A short belt on a tester's carriage joins a drive pulley to a pinion pulley, and needs covering at the pinion's end. On the floor plate, with the drive pulley's axis as origin, the pinion's axis is at x 57, y 55.7. Its pulley is 37 mm across, the belt's back runs at 20 mm radius, and the hub ends 28.5 mm above the plate. A fixed bearing housing, 28 mm across, comes down on the same axis to 30 mm above the plate. A second cover, 51 mm wide and 33 mm high, meets this one on a plane square to the belt, 58 mm from the origin. The plate is 8 mm thick and shifts 1.5 mm each way along the belt to tighten it. Below it, everything with x under 40 and y over 35 is blocked. The cover must come off with pulleys and housing in place; 20 a year.

Since the bearing housing reaches below the roof, the cover cannot be lifted off. It slides off along the belt instead. Its roof is therefore cut open from the seam to the pinion's axis, 38 mm wide and ending in a 39 mm round. This leaves at least 4 mm round the 28 mm housing even when the plate has shifted, and a rim at least 4 mm wide inside the wall.

The 2 mm wall stands at 23.5 mm inner radius, 3.5 mm from the belt; after the plate's 1.5 mm shift, 2 mm are left. Outside width and height follow the other cover, so the two meet flush.

Two lugs, 9 mm high, take tapping screws from under the plate. Both sit on the right-hand side, where a screwdriver can reach from below.

Nylon powder printing makes the curved wall, rim and lugs in one piece. A mould would not pay for twenty.

The model, in CadQuery:

```python
"""Rear belt cover."""

import math
import cadquery as cq

PILOT_HOLE = 2.3  # for 2.9 mm tapping screws in plastic
PROFILE = 60
HALF = PROFILE / 2
PORTAL_Y = 215
PULLEY_D = 37
RACK_PITCH_H = 9
RACK_GROOVE = 2
PINION_D = 20
PINION_X = 57
MESH_PLAY = 0.3
PINION_Y = PORTAL_Y - HALF + RACK_GROOVE - RACK_PITCH_H - MESH_PLAY - PINION_D / 2
MOTOR_Y = 112
BELT_COVER_H, BELT_COVER_LUG, BELT_COVER_SEAM = 33, 9, 58
REAR_COVER_SCREWS = ((67.5, 24), (79.5, 36))

along = (PINION_X, PINION_Y - MOTOR_Y, 0)
length = math.hypot(*along)
belt = cq.Plane(origin=(0, 0, 0), xDir=along, normal=(0, 0, 1))  # x runs from pulley to pulley


def wrap(grow, height):
    """The block round both pulleys."""
    d = PULLEY_D + 2 * grow
    return cq.Workplane(belt).center(length / 2, 0).slot2D(length + d, d).extrude(height)


lugs = cq.Workplane("XY").pushPoints(REAR_COVER_SCREWS)
pulley_hole = cq.Workplane(belt).center(length, 0).circle(PULLEY_D / 2 + 1).extrude(BELT_COVER_H)
belt_slot = (
    cq.Workplane(belt)
    .center((BELT_COVER_SEAM + length) / 2, 0)
    .rect(length - BELT_COVER_SEAM, PULLEY_D + 1)
    .extrude(BELT_COVER_H)
)
front = (
    cq.Workplane(belt)
    .center(BELT_COVER_SEAM - length, 0)
    .rect(2 * length, 4 * PULLEY_D)
    .extrude(BELT_COVER_H)
)

cover = (
    wrap(7, BELT_COVER_H)
    .faces(">Z")
    .edges()
    .fillet(2)
    .union(lugs.circle(6).extrude(BELT_COVER_LUG))
    .cut(lugs.circle(PILOT_HOLE / 2).extrude(BELT_COVER_LUG))
    .cut(wrap(5, BELT_COVER_H - 2))
    .cut(pulley_hole)
    .cut(belt_slot)
    .cut(front)
)

result = cover
```
